A camera gimbal hangs at the nose of a drone from two parallel tubes. This part joins the tubes and holds the gimbal's top plate.

- Tubes: 9.525 mm diameter, 60 mm between axes, ending 12 mm ahead of this part's middle. The part slides on from the front and must then grip, so that it can be shifted for balance.
- Top plate: flat, 6.5 mm below the tubes' axes, with two captive M3 nuts underneath, 19.5 mm either side of the middle. Screws can be reached only from above.
- Load: 0.3 kg, which becomes 16 N in a hard landing, about 15 mm ahead of the part's middle.
- Room: 11 mm ahead and behind.
- Ten a year.

Two screws have to do two jobs: hang the gimbal and grip the tubes. The part is a bar, 13 mm high and 12 mm long along the tubes, with a 9.8 mm bore at each end and a 2 mm slit from bore to bore. Loose, it slides over the tubes with almost 0.3 mm to spare. The screws that pull the plate up also close the slit, so no separate clamp screws are needed.

This asks for a material that flexes at the 1.6 mm walls round the bores. PA12 does, and powder printing makes bores and slit in one piece without tooling.

The 3.4 mm screw holes run right through, with 2.5 mm deep sinks for the heads. The load ahead of the bar makes 0.24 N m. Over 12 mm of grip on two tubes that is about 10 N each, which is light. Each bore has a 0.4 mm lead-in.

CAD program (build123d, mm):

```python
"""Gimbal crosspiece. Two screws from above draw it shut on the rails and hold the damper plate under it."""

from build123d import *

M3_PRINTED = 3.4
LEAD_IN = 0.4
SLIT = 2
RAIL_X = 30
RAIL_BORE = 9.8
LUG_SCREW = 10.5
CROSSPIECE_L = 12
CROSSPIECE_H = 13
CROSSPIECE_SINK = (6.2, 2.5)
LUG_X = RAIL_X - LUG_SCREW
HANGING = (Align.CENTER, Align.CENTER, Align.MAX)


def rail_way(length):
    """A rail's bore along y, with a lead-in at each end."""
    r, end = RAIL_BORE / 2, length / 2
    with BuildPart() as way:
        with BuildSketch() as section:
            Polygon((0, -end), (r + LEAD_IN, -end), (r, LEAD_IN - end), (r, end - LEAD_IN), (r + LEAD_IN, end), (0, end), align=None)
        revolve(section.sketch, Axis.Y)
    return way.part


with BuildPart() as bar:
    with BuildSketch(Plane.XZ):
        Rectangle(2 * RAIL_X, CROSSPIECE_H)
        with GridLocations(2 * RAIL_X, 0, 2, 1):
            Circle(CROSSPIECE_H / 2)
    extrude(amount=CROSSPIECE_L / 2, both=True)
    with GridLocations(2 * RAIL_X, 0, 2, 1):
        add(rail_way(CROSSPIECE_L), mode=Mode.SUBTRACT)
    Box(2 * RAIL_X, CROSSPIECE_L, SLIT, mode=Mode.SUBTRACT)  # slit from bore to bore, so that the screws can draw both bores shut on the rails
    with Locations((0, 0, CROSSPIECE_H / 2)), GridLocations(2 * LUG_X, 0, 2, 1):
        Cylinder(M3_PRINTED / 2, CROSSPIECE_H, align=HANGING, mode=Mode.SUBTRACT)
        Cylinder(CROSSPIECE_SINK[0] / 2, CROSSPIECE_SINK[1], align=HANGING, mode=Mode.SUBTRACT)

result = bar.part
```
